- A bearing for each end of a refrigerator door's hinge: it turns with the door round a fixed steel pin.
- The pin is 10 mm in diameter.
- The bush sits in a square steel tube, 18 mm inside and 22 mm outside, set in the door. The door's end sheet, with an 18.2 mm square opening, is the datum face.
- The hinge bracket's bearing face lies 3 mm outside the datum at the lower end, where the door's weight, 70 N, rests on it through the bush, and 4.5 mm at the upper end.
- Inward, other hinge parts begin 22.5 mm from the datum.
- On one side a 12 mm stop pin, welded along the tube's outside, runs out past the datum to the bracket. Its near side is 11 mm from the hinge's axis.
- Sideways load: up to 1.7 kN, when someone pulls the open door against its stop.
- Slow swinging, many times an hour; damp, cold, washed, and no regular greasing.
- 7,200 a year.

A dry bearing that must not rust or squeak suggests acetal, and 7,200 a year pays for an injection mould.

A 3 mm flange, 21.8 mm square, fills the gap under the door and carries the weight; at the top it leaves 1.5 mm of play. Behind it a 22 mm sleeve enters the tube, 0.5 mm short of the parts beyond. A solid square plug would be thick and sink in cooling. So the sleeve is round, with walls of about 2 to 2.5 mm between four ribs 10 mm wide, which reach out to 17.8 mm and key it in the tube. At the ribs the plastic is at most about 4.3 mm thick, against 6.2 mm in the corners of a solid plug.

Outside and bore both have 0.7° of draft. The bore is 10.25 mm at the flange and widens inward, so the close fit is next to the bracket, where the pin is held. If only the first 5 mm there carried the 1.7 kN, the pressure would be 1,700 / (10 × 5) = 34 MPa, about half of what acetal yields at. But the load goes on into the tube through a single rib. With a rib 5 mm wide, over the same length, that would be 1,700 / (5 × 5) = 68 MPa, about the yield itself, and the rib could be crushed. So the ribs are 10 mm wide, like the pin, which brings them to 34 MPa as well.

The part in CadQuery (millimetres):

```python
"""Door bush. Its four ribs key in the hinge tube."""

from math import radians, tan
import cadquery as cq

TUBE = 22
TUBE_T = 2
BUSH_FLANGE = 3
BUSH_L = 22
PIN_D = 10
BORE_D, DRAFT, RIB_W = PIN_D + 0.25, 0.7, 10  # of the moulded bush; one rib passes the whole side load to the tube


def turned(*profile):
    """A profile of (radius, z), revolved."""
    return cq.Workplane("XZ").polyline(profile).close().revolve(360, (0, 0, 0), (0, 1, 0))


def pin_bore(start, end):
    """It widens from start to end."""
    return turned((0, start), (BORE_D / 2, start), (BORE_D / 2 + abs(end - start) * tan(radians(DRAFT)), end), (0, end))


room = TUBE - 2 * TUBE_T - 0.2
flange = cq.Workplane("XY").rect(TUBE - 0.2, TUBE - 0.2).extrude(-BUSH_FLANGE).edges("|Z").fillet(2)
ribs = (
    cq.Sketch()
    .circle(BORE_D / 2 + 2.5)
    .rect(room, RIB_W)
    .rect(RIB_W, room)
    .clean()
)
spigot = cq.Workplane("XY").placeSketch(ribs).extrude(BUSH_L, taper=DRAFT)
bush = flange.union(spigot).cut(pin_bore(-BUSH_FLANGE, BUSH_L))

result = bush
```
